Four legs carry a rover's circuit deck above its flat battery housing. Each stands on the housing's top, a nylon skin 1.2 mm thick whose side wall begins 32.4 mm from the rover's middle plane. At the upper end it meets the underside of a bar, 5 mm wide and centred 24.5 mm from that plane, 43 mm above the skin. Both faces are level. Round each foot the housing gets a printed rim, 1.2 mm high and 0.3 mm clear of the leg on all sides; its floor is level with the skin's top and carries on over the housing's rounded edge, which begins 31.5 mm from the middle plane.

When students press a controller's pins into the deck, one leg may take 25 N. We need forty a year, for dry rooms and courtyards.

A leg standing straight under the bar would press on the thin skin 8 mm from its wall. I set the foot's centre 30 mm out, close to the wall where the skin bends least, and let the leg lean in by 5.5 mm over its height.

That makes it a parallelogram, 4 mm wide, with both ends cut level so that they lie flat on the skin and under the bar. A laser cuts the slanted ends from 5 mm acrylic sheet as easily as square ones; sawn bar would need two mitres.

Strength is no issue. 25 N on 4 x 5 mm is 1.3 MPa. If the deck gave the leg's head no hold sideways, the lean of 5.5 mm would add 138 N mm at the foot, which is 10 MPa of bending: 12 MPa in all, against some 70 MPa for acrylic. With pinned ends the leg would buckle only at about 420 N. The section gives the glue some width to hold.

The model, in build123d:

```python
"""Deck strut, drawn lying flat: y is up from the skin, z runs through the sheet.

x = 0 is the foot's centre, 30 mm from the rover's middle plane; +x points away from that plane.
"""

from build123d import *

BANK_T = 13
BANK_Z = 43
BANK_TOP = BANK_Z + BANK_T
BREADBOARD = (55, 82, 8.5)
BREADBOARD_TAPE = 1
BREADBOARD_TOP = 113.5
BAR = 5  # square acrylic bar
DECK_RAIL_X = 24.5
DECK_Z = BREADBOARD_TOP - BREADBOARD[2] - BREADBOARD_TAPE - BAR
STRUT = 4
STRUT_T = 5
STRUT_FOOT_X = 30


def strut_outline():
    lean, high = DECK_RAIL_X - STRUT_FOOT_X, DECK_Z - BANK_TOP
    return [(-STRUT / 2, 0), (STRUT / 2, 0), (lean + STRUT / 2, high), (lean - STRUT / 2, high)]


points = strut_outline()
thick = STRUT_T

with BuildPart() as strip:
    with BuildSketch():
        Polygon(*points, align=None)
    extrude(amount=thick)

result = strip.part
```
